To free a wire from a terminal block, the user presses a small insulating button with a 3.5 mm screwdriver, and it bends a live spring leg down. Depths are from the block's top, and distances are from the spring's post toward the wire.

- The upper channel runs from -0.35 to 3.7 mm, is 4.0 mm wide and ends in a step 4.2 mm deep. Its post-side wall bulges in by 0.5 mm.
- The lower channel runs from 1.6 to 3.7 mm, is 3.0 mm wide and opens into the spring chamber 7.2 mm deep, where a width of 4.0 mm is free, centred on the channel.
- The spring leg lies 10.35 mm deep. Press it about 2.9 mm from the post.
- Travel is 2.0 mm, stopped by the step; the spring returns the button flush with the top.
- It goes in from above, without tools, and must not come out again.
- It takes 40 N, up to 90 °C, and is V-0.
- Clamps face left and right. The need is 15 million a year.

At 15 million a year, one moulded shape must serve both hands, so the pusher is symmetric across its width. It is polyamide, V-0, which insulates the blade and is tough enough to snap in.

The head is 3.75 x 3.7 mm and 2.2 mm high, which leaves 2.0 mm of travel above the step. A flute 0.5 mm deep clears the bulge in the channel. The blade sits in a slot 0.8 mm wide and 0.5 mm deep.

The 2.7 mm stem is forked up to the head, and each prong carries a 0.45 mm barb with a ramp. Going in, a prong bends about 0.33 mm. With 0.9 mm thickness and 5 mm length, the strain is 1.5 x 0.9 x 0.33 / 5² = 1.8 %, which polyamide takes. The barbs then spring out under the channel's end.

The nose tapers by 12° to a 0.65 mm radius, which slides on the spring leg as it swings.

The model, in CadQuery:

```python
"""Pusher, as it stands in the block: x runs from the spring's post toward the wire, y from the channel's middle,
and z upward, with the block's top at z = HEIGHT, so a depth in the brief is HEIGHT - z."""

from math import cos, radians, sin, tan
import cadquery as cq

WIDTH = 5.2
HEIGHT = 35.3
PLAY = 0.1
ROOF_Z = 28.1
HEAD_U, HEAD_W, HEAD_R, FLUTE_R, FLUTE_DEPTH = (-0.2, 3.55), 3.7, 0.2, 1.5, 0.5
DIMPLE_D, BLADE_SLOT, RECESS_DEPTH = 2.2, 0.8, 0.5
NOSE_Z, NOSE_R, NOSE_ANGLE = 25.1, 0.65, 12
HEAD_H = 2.2
STEM_W = 2.7
BARB = 0.45
BARB_RAMP = 1.2
FORK_SLOT = (0.9, 1.3)  # at root and tip; under load the prongs lean outward on their channel
HEAD_Z, POINT_Z = HEIGHT - HEAD_H, NOSE_Z + NOSE_R - NOSE_R / tan(radians(NOSE_ANGLE / 2))
STEM_U = HEAD_U[1] - (ROOF_Z - POINT_Z) * tan(radians(NOSE_ANGLE))


def head():
    """The pusher's head, fluted toward the post."""
    u0, u1 = HEAD_U
    flute = (
        cq.Workplane("XY", origin=(u0 + FLUTE_DEPTH - FLUTE_R, 0, HEAD_Z))
        .circle(FLUTE_R)
        .extrude(HEAD_H)
    )
    return (
        cq.Workplane("XY", origin=((u0 + u1) / 2, 0, HEAD_Z))
        .rect(u1 - u0, HEAD_W)
        .extrude(HEAD_H)
        .edges("|Z")
        .fillet(HEAD_R)
        .cut(flute)
    )


u0, u1 = HEAD_U
root_y, tip_y, stem_y, barb_y = FORK_SLOT[0] / 2, FORK_SLOT[1] / 2, STEM_W / 2, STEM_W / 2 + BARB

# Stem with its tapered nose
nose_u, nose_z, slope = u1 - NOSE_R, NOSE_Z + NOSE_R, radians(NOSE_ANGLE)
stem = (
    cq.Workplane("XZ")
    .moveTo(STEM_U, HEAD_Z)
    .lineTo(STEM_U, ROOF_Z)
    .lineTo(nose_u - NOSE_R * cos(slope), nose_z - NOSE_R * sin(slope))
    .threePointArc((nose_u, NOSE_Z), (u1, nose_z))
    .lineTo(u1, HEAD_Z)
    .close()
    .extrude(barb_y, both=True)
)

# It is forked, so that its two barbs spring in through the channel
fork = (
    cq.Workplane("YZ")
    .polyline([(root_y, HEAD_Z), (tip_y, NOSE_Z - PLAY), (stem_y, NOSE_Z - PLAY), (barb_y, NOSE_Z + BARB_RAMP),
               (barb_y, ROOF_Z), (stem_y, ROOF_Z), (stem_y, HEAD_Z)])
    .close()
    .extrude(u1)
    .mirror("XZ", union=True)
)

# Head with a recess for a blade or a round tip
recess_origin = ((u0 + u1 + FLUTE_DEPTH) / 2, 0, HEIGHT)
pusher = (
    head()
    .union(stem.intersect(fork))
    .faces(">Z").workplane(origin=recess_origin)
    .circle(DIMPLE_D / 2)
    .cutBlind(-RECESS_DEPTH)
    .faces(">Z").workplane(origin=recess_origin)
    .rect(BLADE_SLOT, WIDTH)
    .cutBlind(-RECESS_DEPTH)
)

result = pusher
```
